Inside each plastic food tray of a delivery robot, a hidden part takes the load to four supports.

- Datum: tray's centre, x forward; z = 0 at the tray's underside.
- Tray floor: its underside at z = 16 rests on this part. Six bosses, about 6.2 mm across, hang through at x = -135, 0 and 135, y = ±150.
- Supports: M4 screws from below at (160, ±115) and (-160, ±60), each into a tapped steel foot, 7.14 mm across, from z = 0 to 16.
- Lower pan: inside face at z = 2.5; ribs up to z = 14 within x = ±146, y = ±136.
- Circuit board: x = 144 to 172, y = -58 to -10; keep clear above it.
- Lamp boards at y = ±201.
- Load: 10 kg, at worst in the middle.
- Spills may creep in. 4,000 a year.

Between floor and ribs only 2 mm is free, so the plate is 2 mm steel, 356 mm square. Flat, it would sag about 2.5 mm under 98 N in the middle of the 320 mm between supports. Beyond the ribs there is more depth, so I bend a flange down along each side, to z = 4. Across the windows, that raises the section from about 115 to about 1,750 mm⁴. The flat middle can still sag between the flanges, which is to be tested.

The blank is laser cut from S235. Four windows save 0.4 kg a tray, which counts high on a robot. A notch at the front clears the circuit board.

The bosses' holes are 7.5 mm, which leaves 1.3 mm of room for the moulding's shrinkage. The four feet are clinched into 7.14 mm holes and screwed from below, so the food side of the tray needs no hole. Powder coating guards the steel against spills.

CAD program (FreeCAD, mm):

```python
"""Tray carrier. The steel inside a tray, with its side flanges down. z = 0 is the flat plate's underside, 14 mm above the tray's."""

import math

import FreeCAD as App
import Part
from FreeCAD import Vector

LINER_X = 202
TRAY_SCREWS = [(x, y) for x in (-135, 0, 135) for y in (150, -150)]
TRAY_BOARD_Y = -34
CARRIER_T, CARRIER_SIZE, STUD_D = 2, 356, 7.14  # four tapped, clinched feet are screwed from below, so that the tray's floor has no hole
LEDGE_HOLE = 42
CARRIER_HOLE = 7.5  # round the tray's bosses, with room for its shrinkage
SLOT_PITCH = 20
FRONT_Y, REAR_Y = 105, 50
FRONT_SLOT = FRONT_Y + SLOT_PITCH / 2
REAR_SLOT = REAR_Y + SLOT_PITCH / 2
SLOTS = [(1, FRONT_SLOT), (1, -FRONT_SLOT), (-1, REAR_SLOT), (-1, -REAR_SLOT)]
TRAY_FEET = [(end * (LINER_X - LEDGE_HOLE), y) for end, y in SLOTS]


def rounded_plate(length, width, radius, x=0, y=0):
    """A plate of the carrier's thickness with round corners, centred on (x, y)."""
    box = Part.makeBox(length, width, CARRIER_T, Vector(x - length / 2, y - width / 2, 0))
    corners = [e for e in box.Edges if e.BoundBox.ZLength > CARRIER_T / 2]
    return box.makeFillet(radius, corners)


def bent(points, t, x, length):
    """A sheet bent down once, from the (y, z) corners of its middle line; the inner radius is one thickness."""
    (y_start, z_flat), (y_bend, _), (_, z_end) = points
    side = 1 if y_bend > y_start else -1
    inner, outer = t, 2 * t
    y_c = y_bend - side * 1.5 * t
    z_c = z_flat - 1.5 * t

    def on_bend(radius, angle):
        a = math.radians(angle)
        return Vector(x, y_c + side * radius * math.cos(a), z_c + radius * math.sin(a))

    def line(a, b):
        return Part.LineSegment(a, b).toShape()

    def arc(radius, start, end):
        return Part.Arc(on_bend(radius, start), on_bend(radius, 45), on_bend(radius, end)).toShape()

    top = Vector(x, y_start, z_c + outer)
    bottom = Vector(x, y_start, z_c + inner)
    tip_outer = Vector(x, y_c + side * outer, z_end)
    tip_inner = Vector(x, y_c + side * inner, z_end)
    section = Part.Wire([
        line(top, on_bend(outer, 90)),
        arc(outer, 90, 0),
        line(on_bend(outer, 0), tip_outer),
        line(tip_outer, tip_inner),
        line(tip_inner, on_bend(inner, 0)),
        arc(inner, 0, 90),
        line(on_bend(inner, 90), bottom),
        line(bottom, top),
    ])
    return Part.Face(section).extrude(Vector(length, 0, 0))


def holes(*patterns):
    """Round holes from (diameter, points); a whole diameter up to 6 is a tapped hole."""
    return [
        Part.makeCylinder(d / 2, CARRIER_T + 2, Vector(x, y, -1))
        for d, points in patterns
        for x, y in points
    ]


mid = CARRIER_T / 2
carrier = rounded_plate(CARRIER_SIZE, CARRIER_SIZE, 45)
cutouts = [rounded_plate(72, 92, 12, x, y) for x in (-50, 50) for y in (-60, 60)]
cutouts.append(rounded_plate(76, 60, 8, CARRIER_SIZE / 2, TRAY_BOARD_Y))
cutouts += holes((CARRIER_HOLE, TRAY_SCREWS), (STUD_D, TRAY_FEET))
carrier = carrier.cut(cutouts)

flanges = [
    bent([(side * 170, mid), (side * 185, mid), (side * 185, -10)], CARRIER_T, -125, 250)
    for side in (1, -1)
]
carrier = carrier.fuse(flanges).removeSplitter()

result = carrier
Part.show(result)
```
